Please design the bottom plate of a hospital carrier's welded frame. It runs 30 mm above floors that are washed daily. Datum is its centre, x across, y along.

- Side walls stand on it, outer faces at x = ±265. Two ribs, 42 high and 6 thick, are welded across it from wall to wall at y = ±262 and stiffen it beside the lift screws.
- Openings: a steered wheel unit sweeps 142 mm radius about (0, -510). Castors sweep 71 mm about (±200, 505). Load wheels need |x| above 209, y ±80. Charging shoes, 30 x 70, pass at (±66, -35).
- Lift screws at (±145, ±320): flange 92, spigot 20, four M6 on a 78 circle at 45°. Each pushes down 6.7 kN or pulls up 3 kN, and all must stand parallel.
- M8: (±120, -187), (±120, -83), (±194, -425), (±194, -118), (0, 22), (0, 274).
- M6: (±98, -35). At (0, 335) an M6 screw passes through to the earth strap below.
- M4: (±174, ±160), (±174, ±210), (±183.5, 36), (±201.5, 107).

We need 150 a year.

The plate has to carry four heavily loaded screws and locate nearly everything else, so I want one flat piece with all its holes cut from one datum. It is 8 mm 304, 530 x 896, laser-cut, then drilled and tapped in a jig. Stainless needs no paint, which would spoil the seats.

Welding the walls on will pull the plate, and tilted screws would bind. Each screw therefore gets a 94 mm seat, 1 mm deep, and all four are milled in one plane after welding. That leaves 7 mm of thread for each M6, seven turns, and an upward pull of 3 kN is only 750 N a screw.

The wheel openings clear their sweeps: 150 mm radius for the steered unit and 78 for the castors, both cut as bites from the ends. The load wheels get open bays from x = 206, y ±86, with 10 mm corners. The shoe windows are 34 x 74, 2 mm clear all round.

The model, in build123d:

```python
"""Floor plate."""

import math
from functools import cache
from build123d import *

DRIVE_Y = -510
CASTOR_X = 200
CASTOR_Y = 505
FLOOR_T = 8
SIDE_T = 5
FRAME_IN = 260
FLOOR_END = 448
FRAME_OUT = FRAME_IN + SIDE_T
DRIVE_BAY = 150
CASTOR_BAY = 78
WHEEL_BAY = (206, 86)
SPOT = 1  # depth of the seats that are milled after welding
BEAM_X = 188
BEAM_T = 12
BUFFER_Y = (-425, -118)
SCREW_X = 145
SCREW_Y = 320
SEAT_SPIGOT = 20
HOUSING_FLANGE = (92, 9)
HOUSING_PCD = 78
SPROCKET_TEETH = 19
CHAIN_PITCH = 9.525
CHAIN_GUIDE_Y = 185
CHAIN_GUIDE_SCREWS = [(0, -25), (0, 25)]
SPROCKET_R = CHAIN_PITCH / 2 / math.sin(math.pi / SPROCKET_TEETH)
LIFT_Y = -135
LIFT_FEET = (120, 52)
TIE_RODS = (22, 274)
COLLECTOR_Y = -35
COLLECTOR_SCREW = 98
STRAP_AT = (0, 335)
SHOE_X = 66
SHOE = (30, 70, 24)
LEAD_D = 8
CLIP_T = 1.5
CLIP_REACH = 6
LEAD_CLIPS = [(172, 36), (190, 107)]
CLEAR = {3: 3.4, 4: 4.5, 5: 5.5, 6: 6.6, 8: 9, 10: 11, 12: 13.5}


def sin(a):
    return math.sin(math.radians(a))


def cos(a):
    return math.cos(math.radians(a))


def polar(r, a, at=(0, 0)):
    return at[0] + r * cos(a), at[1] + r * sin(a)


def circle_of(count, pcd, start=0, at=(0, 0)):
    return [polar(pcd / 2, start + 360 * k / count, at) for k in range(count)]


def corners(x, y, at=(0, 0)):
    return [(at[0] + i * x, at[1] + j * y) for j in (-1, 1) for i in (-1, 1)]


def level(z):
    return Plane.XY.offset(z)


def block(length, width, z0, z1, at=(0, 0), radius=0, plane=Plane.XY, mode=Mode.ADD):
    with BuildSketch(plane.offset(z0), mode=Mode.PRIVATE) as s:
        with Locations(*(at if isinstance(at, list) else [at])):
            RectangleRounded(length, width, radius) if radius else Rectangle(length, width)
    extrude(s.sketch, z1 - z0, dir=plane.z_dir, mode=mode)


def disc(d, z0, z1, at=(0, 0), plane=Plane.XY, mode=Mode.ADD):
    with BuildSketch(plane.offset(z0), mode=Mode.PRIVATE) as s:
        with Locations(*(at if isinstance(at, list) else [at])):
            Circle(d / 2)
    extrude(s.sketch, z1 - z0, dir=plane.z_dir, mode=mode)


def holes(plane, points, d, depth):
    disc(d, -depth, 0, list(points), plane, Mode.SUBTRACT)


SCREW_SPOTS = corners(SCREW_X, SCREW_Y)
HOUSING_HOLES = circle_of(4, HOUSING_PCD, 45)
BUFFER_SPOTS = [(i * (BEAM_X + BEAM_T / 2), y) for y in BUFFER_Y for i in (-1, 1)]
CHAIN_GUIDE_SPOTS = corners(SCREW_X + SPROCKET_R, CHAIN_GUIDE_Y)
LIFT_FOOT_HOLES = corners(*LIFT_FEET, (0, LIFT_Y))
COLLECTOR_HOLES = [(i * COLLECTOR_SCREW, COLLECTOR_Y) for i in (-1, 1)]


def clip_offset(d):
    """From a cable clip's screw to the middle of its loop."""
    return d / 2 + CLIP_T + CLIP_REACH


LEAD_CLIP_HOLES = [(i * (x + clip_offset(LEAD_D)), y) for i in (-1, 1) for x, y in LEAD_CLIPS]


@cache
def make_floor_plate():
    with BuildPart() as p:
        top = level(FLOOR_T)
        block(2 * FRAME_OUT, 2 * FLOOR_END, 0, FLOOR_T)
        holes(top, [(0, DRIVE_Y)], 2 * DRIVE_BAY, FLOOR_T)
        holes(top, [(i * CASTOR_X, CASTOR_Y) for i in (-1, 1)], 2 * CASTOR_BAY, FLOOR_T)
        block(200, 2 * WHEEL_BAY[1], 0, FLOOR_T, [(i * (WHEEL_BAY[0] + 100), 0) for i in (-1, 1)], 10, mode=Mode.SUBTRACT)
        block(SHOE[0] + 4, SHOE[1] + 4, 0, FLOOR_T, [(i * SHOE_X, COLLECTOR_Y) for i in (-1, 1)], 3, mode=Mode.SUBTRACT)
        holes(top, SCREW_SPOTS, HOUSING_FLANGE[0] + 2, SPOT)
        holes(top, SCREW_SPOTS, SEAT_SPIGOT, FLOOR_T)
        holes(top, [(x + u, y + v) for x, y in SCREW_SPOTS for u, v in HOUSING_HOLES] + COLLECTOR_HOLES, 6, FLOOR_T)
        holes(top, [*LIFT_FOOT_HOLES, *BUFFER_SPOTS, *((0, y) for y in TIE_RODS)], 8, FLOOR_T)
        holes(top, [(x + u, y + v) for x, y in CHAIN_GUIDE_SPOTS for u, v in CHAIN_GUIDE_SCREWS] + LEAD_CLIP_HOLES, 4, FLOOR_T)
        holes(top, [STRAP_AT], CLEAR[6], FLOOR_T)
    return p.part


result = make_floor_plate()
```
